A round steel cover, 138 mm across, closes the connection box of an industrial robot and carries its sockets. It sits on a flat machined deck with a 118 mm opening, inside a recess 142 mm across, and is held by four M5 screws on a 128 mm circle. We need the seal between cover and deck. The box holds electronics and stands in dusty halls with splashing water (IP54), where some oil is about. The cover is lifted now and then for service. 300 a year.

The joint is flat and static, so a flat ring cut from NBR sheet is enough, and NBR stands the oil. A knife plotter needs no tool at 300 a year.

The ring is 140 mm outside, 1 mm beyond the cover all round and still clear of the recess. Its bore is 120 mm, just outside the opening. That leaves a band 10 mm wide, but a 5.5 mm screw hole on the 128 mm circle would have only 1.25 mm of rubber on its inner side. A round tab of 14 mm at each screw raises this to 4.25 mm, of which 2.25 mm lie on the deck.

The sheet is soft closed-cell NBR foam, 3 mm thick, and is pressed to 2 mm. A 1 mm sheet of solid NBR, meant to be pressed to 0.8 mm, would miss this squeeze of 20% between the screws. Solid NBR with a modulus of 4 MPa needs at least 0.8 MPa for it, which is 7 N per mm of joint on the 9 mm that lie under the cover. The cover is 2.28 mm thick and its screws stand 90 mm apart, so this load would bow it by some 0.5 mm midway, more than the whole squeeze of 0.2 mm, and splashing water could get in there.

At about 0.1 MPa the foam bows the cover by less than 0.1 mm, against a squeeze of 1 mm. The screws are tightened only until the foam is 2 mm thick, which is one and a quarter turns after the cover is snug on it, and are held there by thread lock, put on afresh whenever the cover has been lifted. With the cover 2 mm off the deck, its 10 mm screws still have 5.7 mm in the thread. The foam is not cut by laser: such foam often contains PVC, which gives off hydrogen chloride under a laser.

The model, in CadQuery, with the foam as it is before it is pressed:

```python
"""Pot gasket."""

import math
import cadquery as cq


def polar(radius, angle):
    return radius * math.cos(math.radians(angle)), radius * math.sin(math.radians(angle))


def ring_of(circle, count, start=None):
    """Evenly spaced spots on a bolt circle, straddling the axes unless start is given."""
    return [polar(circle / 2, (180 / count if start is None else start) + 360 * k / count) for k in range(count)]


CLEAR = {3: 3.4, 4: 4.5, 5: 5.5, 6: 6.6, 8: 9, 10: 11, 12: 13.5}
POT_MOUTH = 118
PLATE_D = 138
GASKET_T = 3  # soft closed-cell NBR foam, which the cover presses to 2


def disc(d, thickness):
    return cq.Workplane("XY").circle(d / 2).extrude(thickness)


def gasket(outer, inner, spots, screw, thickness):
    """A band with a tab round each screw."""
    tabs = cq.Workplane("XY").pushPoints(spots).circle(screw / 2 + 4.5).extrude(thickness)
    holes = cq.Workplane("XY").pushPoints(spots).circle(CLEAR[screw] / 2).extrude(thickness)
    opening = disc(inner, thickness).cut(tabs)
    return disc(outer, thickness).cut(opening).cut(holes)


result = gasket(PLATE_D + 2, POT_MOUTH + 2, ring_of(128, 4), 5, GASKET_T)
```
